- Purpose: a running surface for the large shaft seal between a robot's turning wrist and its fixed cable drum.
- Measure from the wrist's flat rear face, on the axis of rotation.
- Seal: 145 × 160 × 8 mm, from 5 to 13 mm off the face. It is pushed on from the free end.
- A shaft flange of 94 mm passes through the middle and meets the wrist.
- Wrist: M4 threads on a 118 mm circle. A cable grommet with a 19 mm head sits on the same circle. Seen facing the wrist, the threads lie 30°, 150° and 270° anticlockwise from it.
- Cables coil inside the drum and need the space within the seal.
- Nothing may reach further than 17 mm from the face.
- Motion: ±165° at up to 430°/s. Dust and splash.
- 400 a year.

The seal needs a round, smooth and hard track of 145 mm. Turning gives the first two, and hard-anodising the track gives the third, so 6061-T6 will do and the wrist stays light. The rest is painted. The lip runs at no more than 7.5 rad/s × 0.0725 m = 0.54 m/s.

The piece is a shallow cup. Its rim is 16 mm long, which carries the whole seal and ends inside the 17 mm limit. The free end falls by 0.8 mm over 2.2 mm, so that the lip slides on without being cut. The rim is only 2.5 mm thick, which leaves 140 mm inside for the coiled cables.

A 3 mm web lies on the wrist. Its bore of 94.2 mm fits closely round the shaft flange. Three holes take M4 screws, and a 20 mm hole clears the grommet's head, so that the grommet can be fitted after the plate.

CAD program (CadQuery, mm):

```python
"""Drum end plate."""

import cadquery as cq

CLEARANCE = {2.5: 2.9, 3: 3.4, 4: 4.5, 5: 5.5, 6: 6.6, 8: 9, 10: 11, 12: 13.5, 16: 18}

SPIGOT_R = 80
DRUM_SEAL = (145, 2 * SPIGOT_R, 8)
END_PLATE_WEB, END_PLATE_CIRCLE = 3, 118

outer_r, bore_r, recess_r = DRUM_SEAL[0] / 2, 94.2 / 2, 140 / 2
length = 16
edge = 0.3
nose = (0.8, 2.2)

# (radius, z) points, revolved about Z
END_PLATE = (
    cq.Workplane("XZ")
    .polyline([
        (outer_r - edge, 0),
        (outer_r, edge),
        (outer_r, length - nose[1]),
        (outer_r - nose[0], length),
        (recess_r + edge, length),
        (recess_r, length - edge),
        (recess_r, END_PLATE_WEB),
        (bore_r + edge, END_PLATE_WEB),
        (bore_r, END_PLATE_WEB - edge),
        (bore_r, edge),
        (bore_r + edge, 0),
    ])
    .close()
    .revolve(360, (0, 0), (0, 1))
)

web_face = cq.Workplane("XY", origin=(0, 0, END_PLATE_WEB))

result = (
    END_PLATE
    .copyWorkplane(web_face)
    .polarArray(END_PLATE_CIRCLE / 2, -90, 360, 3)
    .hole(CLEARANCE[4], END_PLATE_WEB)
    .copyWorkplane(web_face)
    .pushPoints([(END_PLATE_CIRCLE / 2, 0)])
    .hole(20, END_PLATE_WEB)
)
```
